- Job: second wheel of a servo's reduction, turning round a fixed post that stands in its middle.
- Datum: underside of its teeth, on its axis.
- Post: 7.4 mm across up to 1.3 mm, 6.4 mm up to 3.05 mm, then a 4 mm bush up to 3.25 mm.
- Driven by 12 teeth, module 0.3, 20°, shift +0.35, centres 9.0 mm; they reach 1.65 mm up.
- Turns with a 10-tooth, module 0.4 pinion, shift +0.4, whose end from 3.3 to 4.9 mm up is turned to 4.3 mm across.
- Another pinion, 6.9 mm across, turns 9.0 mm from the axis, from 2.0 mm up. A wheel passes at 6.45 mm.
- 0.17 N m at stall, 1,240 rpm, greased.
- Yearly need: 10,000.

The post and the neighbouring pinion leave a ring between 3.7 and 5.55 mm radius. A flat wheel can't reach the pinion above the post, so this one is a cup: 8.2 mm bore, 10.2 mm outside, 1 mm wall. It clears the post by about 0.4 mm and the pinion by 0.45 mm.

The 48 teeth sit round the open rim, 1.5 mm high, below the neighbouring pinion. There 0.17 N m / 7.2 mm is 24 N, or about 140 MPa at the root. Quenched and tempered 42CrMo4 takes that, though flank wear is still to be tested. The thin cup needn't go through case hardening, which could distort it.

The 1.5 mm web has a broached hole shaped to the pinion's ten stub teeth. Its round floors are 4.27 mm across, so they centre the 4.3 mm stubs with a 0.03 mm press, while the tooth flanks carry the torque. The cup is turned, broached, then hobbed.

The part in build123d (millimetres):

```python
"""Wheel B."""

import functools
import math
from build123d import *

LEAD_IN = 0.3
WHEEL_B = (0.3, 48, -0.35, 0.02)
PINION_B = (0.4, 10, 0.4, 0.01)
PRESSURE_ANGLE = 20
WHEEL_B_T = 1.5
STUB_B_D = 4.3
CUP_D, CUP_BORE, CUP_H, CUP_WEB = 10.2, 8.2, 4.9, 1.5  # wheel B is a cup over the fixed post
STUB_PRESS = 0.03
ON_BASE = (Align.CENTER, Align.CENTER, Align.MIN)
UNDER = (Align.CENTER, Align.CENTER, Align.MAX)


def tip_d(gear):
    module, teeth, shift, _ = gear
    return module * (teeth + 2 + 2 * shift)


def root_d(gear):
    module, teeth, shift, _ = gear
    return module * (teeth - 2.5 + 2 * shift)


def flank(gear, top_d):
    """One involute flank from the root up to top_d, as (radius, half the tooth's angle)."""
    module, teeth, shift, thinned = gear
    alpha = math.radians(PRESSURE_ANGLE)
    base_r, root_r = module * teeth / 2 * math.cos(alpha), root_d(gear) / 2
    at_pitch = (math.pi / 2 + 2 * shift * math.tan(alpha) - thinned / module) / teeth
    points = []
    for share in (0, 0.25, 0.6, 1):
        r = root_r + share * (top_d / 2 - root_r)
        roll = math.acos(min(base_r / r, 1))
        points.append((r, at_pitch + math.tan(alpha) - alpha - math.tan(roll) + roll))
    return points


def toothed(gear):
    """The outline of a spur gear, with a tooth on +x."""
    side, step = flank(gear, tip_d(gear)), 2 * math.pi / gear[1]
    polar = lambda r, a: (r * math.cos(a), r * math.sin(a))
    with BuildSketch() as outline:
        with BuildLine():
            for a in (k * step for k in range(gear[1])):
                rising = [polar(r, a - half) for r, half in side]
                falling = [polar(r, a + half) for r, half in reversed(side)]
                Spline(*rising)
                ThreePointArc(rising[-1], polar(side[-1][0], a), falling[0])
                Spline(*falling)
                ThreePointArc(falling[-1], polar(side[0][0], a + step / 2), polar(side[0][0], a + step - side[0][1]))
        make_face()
    return outline.sketch


def stub_hole(gear, stub_d):
    """The broached hole that takes a pinion's stub teeth; its round floors centre them with a press."""
    side, step = flank(gear, stub_d), 2 * math.pi / gear[1]
    half = [(side[0][0] + 0.12, side[1][1]), side[2], side[3]]
    tooth = [(r, -a) for r, a in half] + [(stub_d / 2, 0)] + half[::-1]
    with BuildSketch() as hole:
        Polygon(*[(r * math.cos(k * step + a), r * math.sin(k * step + a)) for k in range(gear[1]) for r, a in tooth], align=None)
        Circle((stub_d - STUB_PRESS) / 2, mode=Mode.INTERSECT)
    return hole.sketch


@functools.cache
def make_wheel_b():
    with BuildPart() as cup:
        Cylinder(CUP_D / 2, CUP_H, align=ON_BASE)
        chamfer(cup.edges().sort_by(Axis.Z)[-1], LEAD_IN)
        extrude(toothed(WHEEL_B), WHEEL_B_T)
        Cylinder(CUP_BORE / 2, CUP_H - CUP_WEB, align=ON_BASE, mode=Mode.SUBTRACT)
        extrude(stub_hole(PINION_B, STUB_B_D), CUP_H, mode=Mode.SUBTRACT)
        with Locations((0, 0, CUP_H)):
            Cone(0, STUB_B_D / 2 + LEAD_IN, STUB_B_D / 2 + LEAD_IN, align=UNDER, mode=Mode.SUBTRACT)
    return cup.part


result = make_wheel_b()
```
